A lifting robot carries its name plate on top of its deck, at the rear. The deck is flat aluminium under a 3 mm rubber mat. The mat has a window for the plate, 98 along the robot and 126 across, with 2 mm corners.

Stands of up to 500 kg rest on the mat and may slide a little as they settle, so nothing in the window may touch them. The plate must stay legible for the robot's life and lie square in its window. 300 a year.

The plate must stay below the mat, also when a stand presses the rubber. At 1.5 mm it fills half the depth and leaves another 1.5 above it. Aluminium 6061-T6 suits it: it doesn't rust if the paint is scratched, and it moves with the deck's heat. It is laser-cut, so a change of size needs no tool, and then painted.

A painted blank would leave nothing to read, so the plate is laser-engraved after painting: through the dark paint and 0.1 mm into the aluminium, so that the letters show as bright metal and don't hang on a print that wears off. The model has the lines that all robots share, LIFTING ROBOT and MAX 500 kg, with capitals nearly 9 mm high, to be read from behind the robot. The 40 mm below them stay free for the maker's name and address, the serial number and the year, which are engraved in the same pass from each robot's papers.

The size is 88 x 124 with 2 mm corners like the window's. Across the robot the play is only 1 mm each side, so the window's sides keep it square while it is bonded. Along the robot there are 5 mm at each edge, which leave room to set it down by hand and to get a blade under it later.

The model, in build123d:

```python
"""Name plate."""

import functools
from build123d import *

THIN = 1.52
LABEL = (88, 124)
TEXT, TEXT_SIZE, ENGRAVING = [("LIFTING ROBOT", -28), ("MAX 500 kg", -10)], 12, 0.1  # each line and its x; the rest is free for maker, serial number and year
Z = Vector(0, 0, 1)


def facing(at, way):
    """A place whose z axis points that way."""
    return Plane(Vector(at), z_dir=Vector(way)).location


@functools.cache
def hole_shape(d, depth, tap, tap_depth, ream, sink):
    mouth, length = (tap, tap_depth) if tap else (ream or d, depth)
    top = [(sink / 2, 0), (mouth / 2, (mouth - sink) / 2)] if sink else [(mouth / 2, 0)]
    step = [(mouth / 2, -length), (d / 2, -length)] if mouth > d else []
    return turned([(0, 0), *top, *step, (d / 2, -depth), (0, -depth - 0.3 * d)])


def drill(holes):
    """Cuts drilled, tapped, reamed and countersunk holes in the part that is being built."""
    add([facing(h.at, h.way) * hole_shape(*h[2:]) for h in holes], mode=Mode.SUBTRACT)


def turned(profile):
    """A solid of revolution about z, from points (radius, z)."""
    return Solid.revolve(Face(Wire.make_polygon([(r, 0, z) for r, z in profile])), 360, Axis.Z)


outline = RectangleRounded(*LABEL, 2)
thickness = THIN
holes = ()

with BuildPart() as part:
    extrude(outline, thickness, dir=Z)
    if holes:
        drill(holes)
    with BuildSketch(Plane.XY.offset(thickness)):
        for line, x in TEXT:
            with Locations((x, 0)):
                Text(line, TEXT_SIZE, rotation=90)  # upright to a reader behind the robot
    extrude(amount=-ENGRAVING, mode=Mode.SUBTRACT)  # by laser, after painting

result = part.part
```
